- Job: closes the top of an outer-rotor motor, joins its magnet ring to its shaft, and carries the propeller.
- Datum: top face of the upper bearing, z up. The bearing's inner ring is 4.4 mm across.
- Shaft: 2.99 mm, ending at z = 9. Its last 0.5 mm tapers to 2.69 mm.
- Magnet ring: steel, bore 26.00, outside 27.8, top face at z = 4.6. A magnet spacer inside it ends at z = 2.4.
- Coils reach z = 1.8, out to about radius 10, and need cooling air.
- Propeller: hub 7 mm high, with an 8 mm socket 5.8 deep and two flats 6.6 apart. Above it come a 6.4 mm hole, 2.3 mm of washers and an M6 nut.
- Loads: 0.15 N m, 9 N of lift, 8,000 rpm.
- Outdoors, down to -15 °C. 60,000 a year.

Everything here must run true to the shaft, so the cap is turned from 6061-T6 bar. The spigot and shaft seat are cut in one chucking, so they share an axis. The spigot is 26.03 mm, a press in the ring. At -15 °C the aluminium shrinks 0.011 mm more than the steel, which takes a third of the 0.03 mm interference, so the joint gets retaining compound too. The shaft seat is 2.97 mm and 8.9 mm long, and ends at z = 9. The small shoulder there can't set the shaft's depth: the shaft's tapered end fits into the 2.8 mm drill hole beyond, and would go about 0.18 mm too far before it caught. A stop on the press tool must set the depth. A 4.3 mm nose stops 0.1 mm above the bearing and faces only its inner ring.

The underside lies at z = 2.4, against the spacer and 0.6 mm clear of the coils. Five curved vents, 5 mm wide, let air through between spokes.

The propeller sits on a 12.6 mm face. A 7.9 mm stub with flats 6.5 apart takes the torque, so the thread doesn't. The stub is 5.5 mm high, less than the socket's 5.8, so the nut clamps the hub and not the stub. A relief groove ends the M6 thread cleanly.

The part in build123d (millimetres):

```python
"""Rotor cap. Here z = 0 is the motor's mounting face; the brief's datum, the top of the upper bearing, lies at z = 19 (TUBE_TOP)."""

import math
from build123d import *

MOTOR_D = 27.8
STATOR_Z = 7
STACK = 12
TUBE_TOP = STATOR_Z + STACK
RING_Z = 4.6
RING_L = 19
CAP_UNDER_Z, CAP_RIM_Z, CAP_CONE_Z, SEAT_Z, SEAT_D = 21.4, 24.4, 26.4, 27, 12.6
SPIGOT_D, CAP_HUB_D, CAP_NOSE_D, END_PLAY = 26.03, 7, 4.3, 0.1
STUB_D, STUB_FLATS, STUB_TOP, STUD_D, STUD_TOP, STUD_RELIEF_D, STUD_RELIEF_W = 7.9, 6.5, 32.5, 6, 42.5, 4.6, 2
SHAFT_SEAT_D = 2.97
SHAFT_SEAT_TOP = 28
SHAFT_DRILL_D = 2.8
SHAFT_DRILL_TOP = 29
CAP_VENTS, CAP_VENT_R, CAP_VENT_W, CAP_VENT_ANGLE = 5, 9.3, 5, 20


def outline(corners):
    """A face from corners (x, y) or (x, y, radius)."""
    points, arcs = [Vector(c[0], c[1]) for c in corners], []
    for k, corner in enumerate(corners):
        here, radius = points[k], corner[2] if len(corner) > 2 else 0
        back, on = (points[k - 1] - here).normalized(), (points[(k + 1) % len(points)] - here).normalized()
        half = math.radians(back.get_angle(on)) / 2
        if radius:
            reach = radius / math.tan(half)
            arcs.append((here + back * reach, here + (back + on).normalized() * (radius / math.sin(half) - radius), here + on * reach))
        else:
            arcs.append((here, None, here))
    edges = []
    for (start, middle, end), following in zip(arcs, arcs[1:] + arcs[:1]):
        if middle is not None:
            edges.append(Edge.make_three_point_arc(start, middle, end))
        if (following[0] - end).length > 1e-6:
            edges.append(Edge.make_line(end, following[0]))
    face = Face(Wire(edges))
    return face if face.normal_at().Z > 0 else outline(corners[::-1])


def lathe_section(corners):
    """Corners (radius, z), ready to revolve about Z."""
    return Plane.XZ * outline(corners)


CAP_UNDERSIDE = [(CAP_NOSE_D / 2, TUBE_TOP + END_PLAY), (CAP_HUB_D / 2, TUBE_TOP + 1), (CAP_HUB_D / 2, CAP_UNDER_Z), (SPIGOT_D / 2 - 0.2, CAP_UNDER_Z),
                 (SPIGOT_D / 2, CAP_UNDER_Z + 0.4), (SPIGOT_D / 2, RING_Z + RING_L), (MOTOR_D / 2, RING_Z + RING_L), (MOTOR_D / 2, CAP_RIM_Z)]
CAP_TOPSIDE = [(SEAT_D / 2, CAP_CONE_Z), (SEAT_D / 2, SEAT_Z), (STUB_D / 2, SEAT_Z), (STUB_D / 2, STUB_TOP - 0.4), (STUB_D / 2 - 0.4, STUB_TOP)]


def drill_point(d):
    return d / 2 / math.tan(math.radians(59))


relief_top = STUB_TOP + STUD_RELIEF_W
with BuildPart() as cap:
    revolve(lathe_section([
        *CAP_UNDERSIDE, *CAP_TOPSIDE, (STUD_RELIEF_D / 2, STUB_TOP), (STUD_RELIEF_D / 2, relief_top), (STUD_D / 2, relief_top), (STUD_D / 2, STUD_TOP - 0.7),
        (STUD_D / 2 - 0.7, STUD_TOP), (0, STUD_TOP), (0, SHAFT_DRILL_TOP + drill_point(SHAFT_DRILL_D)), (SHAFT_DRILL_D / 2, SHAFT_DRILL_TOP),
        (SHAFT_DRILL_D / 2, SHAFT_SEAT_TOP), (SHAFT_SEAT_D / 2, SHAFT_SEAT_TOP), (SHAFT_SEAT_D / 2, TUBE_TOP + END_PLAY)]))
    with BuildSketch(Plane.XY.offset(CAP_UNDER_Z)):  # vents
        for k in range(CAP_VENTS):
            middle = k * 360 / CAP_VENTS
            SlotArc(Edge.make_circle(CAP_VENT_R, start_angle=middle - CAP_VENT_ANGLE / 2, end_angle=middle + CAP_VENT_ANGLE / 2), CAP_VENT_W)
    extrude(amount=SEAT_Z - CAP_UNDER_Z, mode=Mode.SUBTRACT)
    with BuildSketch(Plane.XY.offset(SEAT_Z)):  # two flats drive the propeller
        with GridLocations(0, STUB_FLATS + 2, 1, 2):
            Rectangle(STUB_D, 2)
    extrude(amount=STUB_TOP - SEAT_Z, mode=Mode.SUBTRACT)

result = cap.part
```
